Each drone arm folds down at a joint, and this is the joint's outboard half. Datum: the tube's axis at the seam, x outward, z up, mm.

A carbon tube 40 across runs outward from it. The inboard half offers a flat face at x = 0, 44 across, and a fork 10.2 wide on a 6 mm pin at z −28.5. Folded 90° down, the part must stop against the inboard half's flat underside at z −21.7.

A latch lever with a 13 mm channel straddles this part and turns on a 4 mm pin at x 8, z 31. Opened upright, its tail lands at z 22.5. At z 29 a screw head stands up to 3 out of the seam. A socket 4 deep at z 19.3 in the inboard face takes a 3 mm key pin.

A 26 × 13 cable plug must pass through. Rotor thrust: 260 N upward at x 560. Yearly need: 600.

Thrust gives 260 N × 0.56 m = 146 N m. It presses the faces together at the top and pulls the pin with about 2.9 kN, 51 mm lower. So the lug governs, and I mill the part from 7075-T6.

The lug is 10 mm wide and carries an 8 mm bush, which sees 48 MPa. It runs into the sleeve with a 16 mm blend to spread the pull. Its heel stands 6.8 mm inboard of the pin, so at 90° it lands flat on the underside at z −21.7.

The sleeve is 44 mm across and 64 mm long, slit underneath, with two M3 pinch screws and a rivet hole in one side. A 7 mm flange stops the tube, and its 32 mm bore passes the plug.

On top, a 12.6 mm rib fits the lever's channel. Its post starts at x 3.5, clear of the screw head. The key pin is pressed into the face.

The part in build123d (millimetres):

```python
"""Outer hinge half."""

import math
from collections import namedtuple
from build123d import *

TUBE_D = 40
LEAD_IN = 0.5  # chamfer at the mouths of bores
SLIT = 1  # saw cut of every pinch clamp
SAW_D = 40  # the slitting saw, whose arc ends a slit
PITCH = {3: 0.5, 4: 0.7, 5: 0.8, 6: 1}  # ISO 261 coarse threads
CLEARANCE = {3: 3.4, 4: 4.5, 5: 5.5, 6: 6.6}  # ISO 273 medium holes
REAM_STOCK, REAM_ROOM = 0.2, 0.6  # the drill is this much smaller than the reamer, and goes this much deeper
RIVET_HOLE = 4.1
PIN_NIP, PIN_PLAY = 0.02, 0.05  # reamed holes that grip a dowel, and those that slip or turn on it
COLLAR_D = 44
EAR_Z, PINCH_Z, LAND_Z, BLEND_R = -31, -26.5, -21.7, 4.5  # under every 44 mm sleeve: ear, its screws, the flat between ears
SIDE_R = 3.2  # inside corners of side profiles
HINGE_L, HINGE_FLANGE, HINGE_CABLE_D, HINGE_RIVET_X = 64, 7, 32, 44
KEEL_W, RIB_W, RIB_LAND_Z = 20, 12.6, 22.5
HINGE_EAR_X, HINGE_SCREW_X, HINGE_SLIT_X = 40, (46, 58), 40
PIVOT_Z, PIVOT_D, BUSH_D, LUG_R, LUG_ROOT_X, LUG_W, FORK_W = -28.5, 6, 8, 6.5, 15, 10, 10.2
LUG_BLEND_R = 16
HEEL = 10  # below the pivot, so that the stop bears 100 N at the rotor
SEAM_PIN, SEAM_PIN_Z, SEAM_PIN_OUT = (3, 8), 19.3, 3  # keys the shut seam against twist
LEVER_PIN = (8, 31)
LATCH_PIN_D = 4
POST_R = 4.5
CAM_Z = 29
CAM_WALL = 4.5
CAM_STEM_D = 5
LOW = (Align.CENTER, Align.CENTER, Align.MIN)
HIGH = (Align.CENTER, Align.CENTER, Align.MAX)
SIDES = (1, -1)


def aim(point, way):
    """A place at point whose z axis looks along way."""
    return Plane(origin=point, z_dir=way).location


def near(sketch, *points):
    """The sketch's corners that lie nearest to the points."""
    return [sketch.vertices().sort_by_distance((*point, 0))[0] for point in points]


def span(x0, x1, y0, y1, mode=Mode.ADD):
    with Locations(((x0 + x1) / 2, (y0 + y1) / 2)):
        Rectangle(abs(x1 - x0), abs(y1 - y0), mode=mode)


def through_y(sketch, width, mode=Mode.ADD):
    """Extrudes a side view (x, z) evenly to both sides."""
    extrude(Plane.XZ * sketch, width / 2, both=True, mode=mode)


Drilled = namedtuple("Drilled", "at way d depth kind blind", defaults=("drill", False))


def drill(holes):
    for d, depth, kind, blind in dict.fromkeys(hole[2:] for hole in holes):
        with Locations(*[aim(hole.at, hole.way) for hole in holes if hole[2:] == (d, depth, kind, blind)]):
            Cylinder((CLEARANCE[d] if kind == "sink" else d) / 2, depth, align=LOW, mode=Mode.SUBTRACT)
            if kind == "sink":
                Cone(1.12 * d, d / 2, 0.62 * d, align=LOW, mode=Mode.SUBTRACT)
            if kind == "tap" and blind:
                Cylinder((d - PITCH[d]) / 2, depth + 2 * PITCH[d], align=LOW, mode=Mode.SUBTRACT)
            if kind == "ream" and blind:
                Cylinder(round(d - REAM_STOCK, 1) / 2, depth + REAM_ROOM, align=LOW, mode=Mode.SUBTRACT)


def pinch_holes(at, way, width, d):
    """Clear through the near ear, tapped in the far one."""
    return [Drilled(at, way, CLEARANCE[d], (width - SLIT) / 2 + 0.1, blind=True), Drilled(at, way, d, width, "tap")]


def bore(at, way, d, depth):
    """A bore with its lead-in."""
    with Locations(aim(at, way)):
        Cylinder(d / 2, depth, align=LOW, mode=Mode.SUBTRACT)
        Cone(d / 2 + LEAD_IN, d / 2, LEAD_IN, align=LOW, mode=Mode.SUBTRACT)


def saw_track(start, end, d=SAW_D):
    """What the slitting saw sweeps between two places of its centre."""
    with BuildSketch() as track:
        with Locations(Location(((start[0] + end[0]) / 2, (start[1] + end[1]) / 2), math.degrees(math.atan2(end[1] - start[1], end[0] - start[0])))):
            SlotCenterToCenter(math.dist(start, end), d)
    return track.sketch


def keeled(d, ribs, blend):
    """A circle with ribs (width, reach: up if positive), blended into it."""
    with BuildSketch() as section:
        Circle(d / 2)
        for width, reach in ribs:
            span(-width / 2, width / 2, 0, reach)
        fillet(near(section, *[(side * width / 2, math.copysign(math.sqrt(d * d - width * width) / 2, reach)) for width, reach in ribs for side in SIDES]), blend)
    return section.sketch


SLIT_Z = -TUBE_D / 2 + 2 - SAW_D / 2  # the saw's centre, when it just breaks into a tube's bore
SEAM_PIN_SOCKET = Drilled((0, 0, SEAM_PIN_Z), (-1, 0, 0), SEAM_PIN[0] + 2 * PIN_PLAY, SEAM_PIN_OUT + 1, blind=True)


def hinge_holes(way):
    """The holes of the outer (1) or inner (-1) half."""
    holes = [hole for x in HINGE_SCREW_X for hole in pinch_holes((way * x, KEEL_W / 2, PINCH_Z), (0, -1, 0), KEEL_W, 3)]
    holes.append(Drilled((way * HINGE_RIVET_X, COLLAR_D / 2, 0), (0, -1, 0), RIVET_HOLE, 3))
    holes.append(Drilled((0, KEEL_W / 2, PIVOT_Z), (0, -1, 0), BUSH_D if way > 0 else PIVOT_D, KEEL_W, "ream"))
    if way > 0:
        holes.append(Drilled((LEVER_PIN[0], RIB_W / 2, LEVER_PIN[1]), (0, -1, 0), LATCH_PIN_D + PIN_PLAY, RIB_W, "ream"))
        holes.append(Drilled((0, 0, SEAM_PIN_Z), (1, 0, 0), SEAM_PIN[0] - PIN_NIP, SEAM_PIN[1] - SEAM_PIN_OUT, "ream", True))
    else:
        holes.append(Drilled((0, 0, CAM_Z), (-1, 0, 0), CAM_STEM_D, CAM_WALL, "ream"))
        holes.append(SEAM_PIN_SOCKET)
    return holes


def hinge_slit(way):
    return (way * HINGE_SLIT_X, SLIT_Z), (way * (HINGE_L + SAW_D / 2 + 5), SLIT_Z)


def hinge_underside(way):
    """Side view of a half's sleeve, pinch ear and pivot lug. Each lug's heel lands under the other half when the arm hangs straight down."""
    heel, sole = way * (PIVOT_Z - LAND_Z), PIVOT_Z - HEEL
    with BuildSketch() as side:
        with Locations((0, PIVOT_Z)):
            Circle(LUG_R)
        span(0, -way * LUG_R, PIVOT_Z + LUG_R - 0.4, 0, Mode.SUBTRACT)  # clears the other half
        Polygon(*[(0, LAND_Z), (0, PIVOT_Z), (heel, PIVOT_Z), (heel, sole), (way * LUG_R / 2, sole), (way * LUG_ROOT_X, LAND_Z)][::way], align=None)
        span(0, way * HINGE_L, LAND_Z, RIB_LAND_Z)
        span(way * HINGE_EAR_X, way * HINGE_L, EAR_Z, 0)
        fillet(near(side, (way * HINGE_EAR_X, LAND_Z), (way * HINGE_EAR_X, EAR_Z), (way * LUG_R / 2, sole)), SIDE_R)
        fillet(near(side, (way * LUG_ROOT_X, LAND_Z)), LUG_BLEND_R)
    return side.sketch


def outer_hinge_side():
    """The post stands back from the screw head in the seam. The open lever's tail lands on the rib behind it, which is relieved for it."""
    relief_z, foot = RIB_LAND_Z + SIDE_R, (LEVER_PIN[0] - POST_R, RIB_LAND_Z)
    relief = (LEVER_PIN[0] + math.sqrt((POST_R + SIDE_R) ** 2 - (LEVER_PIN[1] - relief_z) ** 2), relief_z)
    with BuildSketch() as side:
        add(hinge_underside(1))
        Polygon(foot, (relief[0], RIB_LAND_Z), relief, LEVER_PIN, (foot[0], LEVER_PIN[1]), align=None)
        with Locations(LEVER_PIN):
            Circle(POST_R)
        with Locations(relief):
            Circle(SIDE_R, mode=Mode.SUBTRACT)
        fillet(near(side, foot), SIDE_R)
    return side.sketch


way = 1
side = outer_hinge_side()

with BuildPart() as half:
    extrude(Plane.YZ * keeled(COLLAR_D, [(KEEL_W, -40), (RIB_W, 40)], BLEND_R), HINGE_L + 10, both=True)
    through_y(side, 2 * COLLAR_D, Mode.INTERSECT)
    bore((way * HINGE_L, 0, 0), (-way, 0, 0), TUBE_D, HINGE_L - HINGE_FLANGE)
    bore((0, 0, 0), (way, 0, 0), HINGE_CABLE_D, HINGE_FLANGE)
    cuts = [(0, FORK_W)] if way < 0 else [(y * (LUG_W + KEEL_W) / 2, KEEL_W) for y in SIDES]
    for y, width in cuts:  # the inner half's fork, or the cheeks of the outer half's lug
        with Locations((0, y, LAND_Z)):
            Box(2 * (LUG_ROOT_X + LUG_BLEND_R), width, 20, align=HIGH, mode=Mode.SUBTRACT)
    through_y(saw_track(*hinge_slit(way)), SLIT, Mode.SUBTRACT)
    drill(hinge_holes(way))
    if way < 0:
        bore(*SEAM_PIN_SOCKET[:4])

result = half.part
```
